- First length of the thumb's stall in a powered rehabilitation glove; the thumb passes through it.
- Datum: its rear edge on the thumb's back, y toward the tip.
- Rear: sewn beneath the edges of the cuff, 1.5 mm thick, and of the back panel.
- Front, at y = 20: the next length, 24 mm wide and 19.5 mm high outside. Its 17 mm tab steps 1 mm down under this part and laps it by 6 mm.
- Actuator hoops, 7.5 mm wide, are glued above y = −5 and y = 15. The thumb bends 35° between them, about a line at y = 5.
- The back must lengthen by 6 mm there under about 5 N.
- The thumb needs 16 mm of height and 20 mm of width inside.
- 30,000 a year, sewn by hand operators.

A tube this short is hard to make seamless, so I cut it flat from 1 mm stretch laminate and lay it round the thumb. It laps itself by 6 mm along one side, clear of the actuator above and the thumb's pad below. Inside, that leaves 21 mm across the lap and 17.5 mm of height.

The stretch runs along the thumb, to give the 6 mm between the hoops. The back is flat between 2 mm corners, so the hoops' feet lie on it fully; the underside is round like the thumb.

At the rear an 11 mm wide tab steps down 1.5 mm under the cuff and runs on for 6 mm. That puts the seam under the first hoop, where the glue holds doubled cloth. At the front a notch 2.6 mm deep takes the next tab's step.

CAD program (FreeCAD, mm):

```python
"""Thumb sleeve."""

import math
import FreeCAD as App
import Part
from FreeCAD import Vector

SHORT = 12.5
HOOP_W = 7.5
CLOTH, CUFF_T, SEAM = 1, 1.5, 0.02
STALL_W = 24
STALL_R = 2
ALLOWANCE, TAB_W, THUMB_TAB_W, JOGGLE = 6, 17, 11, 30  # lap of the stalls' seams; a tab on each length steps down at that angle under the one before

SIDE = STALL_W / 2
SEAM_EDGE_Z = -STALL_R - ALLOWANCE  # the edge of the lapped seam along each stall, where its round underside begins
CORNER = STALL_R - CLOTH, 90
SLEEVE_RUNS = [ALLOWANCE, STALL_W - 2 * STALL_R, ALLOWANCE, ALLOWANCE]  # outer lap, back, side and inner lap
SLEEVE_FOLDS = [CORNER, CORNER, ((STALL_W - CLOTH - SEAM) / 2 - CLOTH, 180)]


def spot(frame, x, y):
    return frame.multVec(Vector(x, y, 0))


def strip_section(frame, straights, folds):
    """The section of a strip of cloth that starts along the frame's +x and lies above that axis: straight runs with a fold (inner radius, angle) between each two."""
    start = Part.LineSegment(spot(frame, 0, CLOTH), spot(frame, 0, 0)).toShape()
    lower, upper = [], []
    for straight, (radius, angle) in zip(straights, [*folds, (0, 0)]):
        centre = Vector(0, radius + CLOTH if angle > 0 else -radius, 0)
        turns = [frame * App.Placement(Vector(straight, 0, 0), App.Rotation(Vector(0, 0, 1), angle * f), centre) for f in (0, 0.5, 1)]
        for y, edges in ((0, lower), (CLOTH, upper)):
            edges.append(Part.LineSegment(spot(frame, 0, y), spot(frame, straight, y)).toShape())
            if angle:
                edges.append(Part.Arc(*[spot(turn, 0, y) for turn in turns]).toShape())
        frame = turns[-1]
    end = Part.LineSegment(spot(frame, 0, 0), spot(frame, 0, CLOTH)).toShape()
    return Part.Face(Part.Wire([*lower, end, *reversed(upper), start]))


def joggle(under):
    """The slope and the whole run of a tab's step down under cloth of that thickness."""
    angle, radii = math.radians(JOGGLE), 3 * CLOTH
    slope = (under + SEAM - radii * (1 - math.cos(angle))) / math.sin(angle)
    return slope, radii * math.sin(angle) + slope * math.cos(angle)


def tab(width=TAB_W, under=CLOTH):
    """The seam allowance behind y = 0."""
    turn = App.Rotation(Vector(0, -1, 0), Vector(0, 0, 1), Vector(-1, 0, 0), "XYZ")
    frame = App.Placement(Vector(-width / 2, CLOTH, -CLOTH), turn)
    section = strip_section(frame, [CLOTH, joggle(under)[0], ALLOWANCE], [(CLOTH, -JOGGLE), (CLOTH, JOGGLE)])
    return section.extrude(Vector(width, 0, 0))


def notch(end, width=TAB_W, under=CLOTH):
    """The room for the next tab's step in a front edge at that y."""
    half, run = width / 2 + 0.1, joggle(under)[1]
    return Part.makeBox(2 * half, run, CLOTH, Vector(-half, end - run, -CLOTH))


def sleeve_length(length):
    return length + HOOP_W - SEAM


def make_sleeve(length, tab_width=TAB_W, under=CLOTH):
    """One length of a stall, from one blank: it runs round the finger, and laps itself along one edge."""
    turn = App.Rotation(Vector(0, 0, 1), Vector(-1, 0, 0), Vector(0, -1, 0), "XYZ")
    frame = App.Placement(Vector(SIDE, 0, SEAM_EDGE_Z), turn)
    part = strip_section(frame, SLEEVE_RUNS, SLEEVE_FOLDS).extrude(Vector(0, sleeve_length(length), 0))
    part = part.cut(notch(sleeve_length(length)))
    return part.fuse(tab(tab_width, under)).removeSplitter()


result = make_sleeve(SHORT, THUMB_TAB_W, CUFF_T)
Part.show(result)
```
